- Connects a soft hose of 4 mm bore to a gas port of a laboratory vacuum pump. A pump has two ports, 20 mm apart.
- Port: female G 1/8 (9.73 mm, 28 threads an inch), 9 mm deep from its flat sealing face.
- Seal: a ring of 9.5 × 1.2 mm in a recess of the port, 12.6 mm across and 0.95 mm deep. The barb must close this recess and meet the face round it; that face is 14.9 mm across.
- Tightened with a spanner to about 400 N mm.
- Hose: pushed on by hand; pulling it off takes up to about 35 N.
- Gas: at least 6 L/min of air, from 100 mbar absolute to 2.4 bar gauge, with water and ethanol vapour, at 5 to 40 °C.
- Quantity: 10,000 a year.

At 10,000 a year a threaded barb is worth a mould. It is made in PA6 with 30% glass; ethanol vapour still has to be tested on it. The mould splits along the axis above the flange, while an unscrewing sleeve forms the thread and the sealing face, so no parting line crosses the ring.

- **Flange:** 13.5 mm across, it covers the 12.6 mm recess and meets the port hard, which limits the ring's squeeze to 21%.
- **Thread:** 7 mm long, 2 mm short of the port's floor.
- **Hose end:** the tip is 3.7 mm, so the hose starts easily. Crests of 5 and 4.5 mm then stretch it and grip.
- **Bore:** 2 mm at the tip, which leaves a wall of about 0.9 mm in the stem. A 35 N pull gives 35 / 8.9 = 4 MPa there. At 6 L/min the air averages 32 m/s, so the throttling needs a test.
- **Lower bore:** widened to 5.8 mm, which keeps the wall under the thread near 1.4 mm.
- **Hexagon:** 11 mm across flats, for the spanner.

CAD program (OpenSCAD, mm):

```openscad
// Hose barb.

$fn = 96;

G18_D = 9.73;
G18_L = 7;

// for hose of 4 mm bore
BARB_H = 21;
BARB_AF = 11;
FLANGE_D = 13.5;
STEM_D = 4;
CREST_D = 5;
BARB_BORE = 2;

eps = 0.01;

// A body of revolution about z from its half section (r, z).
module turned(points) {
    rotate_extrude() polygon(points);
}

module barb_bore() {
    turned([
        [0, -G18_L - eps], [2.9, -G18_L - eps], [2.9, -G18_L], [2.7, 1.5],
        [BARB_BORE / 2 + 0.16, 3], [BARB_BORE / 2, BARB_H],
        [BARB_BORE / 2, BARB_H + eps], [0, BARB_H + eps]
    ]);
}

stem = STEM_D / 2;
crest = CREST_D / 2;
r = G18_D / 2;

module barb() {
    difference() {
        union() {
            // hexagon with chamfered top corners
            intersection() {
                translate([0, 0, 1])
                    linear_extrude(4)
                        circle(r = BARB_AF / 2 / cos(30), $fn = 6);
                cylinder(r1 = BARB_AF / 2 + 5, r2 = BARB_AF / 2, h = 5);
            }
            turned([
                [0, -G18_L], [r - 0.6, -G18_L], [r, 0.6 - G18_L], [r, 0],
                [FLANGE_D / 2, 0], [FLANGE_D / 2, 1], [stem + 0.5, 1], [stem + 0.5, 5],
                [stem + 0.1, 5.8], [stem + 0.1, 10], [stem + 0.25, 10.2], [stem, 12],
                [stem, 15.5], [crest, 15.7], [crest, 16.5], [stem - 0.15, BARB_H], [0, BARB_H]
            ]);
        }
        barb_bore();
    }
}

barb();
```
